Cooling water enters and leaves a pump through a copper tube soldered round the foot of its aluminium base. Each end of the tube needs a connection for a hose fitting.

From the tube's axis, which lies 4 mm above the base's underside:
- The tube is 8 mm outside and arrives at right angles to the fitting's direction. Its end stops 5 mm short of the fitting's axis.
- The fitting has a G1/8 male thread 7 mm long and points outward from the pump.
- An M5 thread in the base, opening downward 8 mm above the underside, stands 16.5 mm inward of the tube.
- The recess in the base is 23 mm wide, ends 24.5 mm inward of the tube, and is 14.5 mm high as far as 11.5 mm inward of the tube. Beyond that, round the thread, it is 8 mm high. The floor is 12 mm below the underside.
- Tightening the fitting or pulling the hose must not bend the tube.
- Water at 3 bar. 800 a year.

The spanner is the real load here, so the socket is held by the base and not by the tube. It is turned from 20 mm stainless bar, and its inner 13 mm is milled to a flat tail 8 mm thick. The tail fills the height under the thread and is clamped by one M5 screw. Torque on the fitting goes through the tail into the base.

The G1/8 thread is 8.5 mm deep for the fitting's 7 mm. Its core hole runs on to 19 mm, past the tube, so the water turns the corner inside the body.

The tube enters through a side hole of 8.1 mm. It goes 4 to 5 mm into the wall, which gives a brazed lap all round with 0.05 mm of clearance for the filler.

The model, in CadQuery:

```python
"""Water socket. Its flat tail is screwed to the base, so that neither spanner nor hose bends the tube.

Z points outward along the fitting's axis, and X toward the tube. The origin is where the tail begins,
10 mm inward of the tube's axis; TUBE_R and SOCKET_R count from the middle of the pump.
"""

import cadquery as cq

TUBE_D = 8
TUBE_R = 116
SOCKET_D = 20
SOCKET_L = 24
SOCKET_R = 106
G18_D = 9.73
G18_CORE = 8.8
G18_L = 8.5
SOCKET_DEPTH = 19
TAIL_L = 13
M5_CLEAR = 5.5

tail_sides = (
    cq.Workplane("XY")
    .rarray(1, TUBE_D + SOCKET_D, 1, 2)
    .rect(SOCKET_D, SOCKET_D)
    .extrude(-TAIL_L)
)
screw_hole = (
    cq.Workplane("XZ", origin=(0, 0, -TAIL_L / 2))
    .circle(M5_CLEAR / 2)
    .extrude(SOCKET_D, both=True)
)
tube_hole = (
    cq.Workplane("YZ", origin=(0, 0, TUBE_R - SOCKET_R))
    .circle(TUBE_D / 2 + 0.05)
    .extrude(SOCKET_D)
)

socket = (
    cq.Workplane("XY", origin=(0, 0, -TAIL_L))
    .circle(SOCKET_D / 2)
    .extrude(TAIL_L + SOCKET_L)
    .faces("<Z or >Z")
    .edges()
    .chamfer(1)
    .cut(tail_sides)
    .cut(screw_hole)
    .faces(">Z")
    .workplane()
    .hole(G18_D, G18_L)
    .faces(">Z")
    .workplane()
    .hole(G18_CORE, SOCKET_DEPTH)
    .cut(tube_hole)
)

result = socket
```
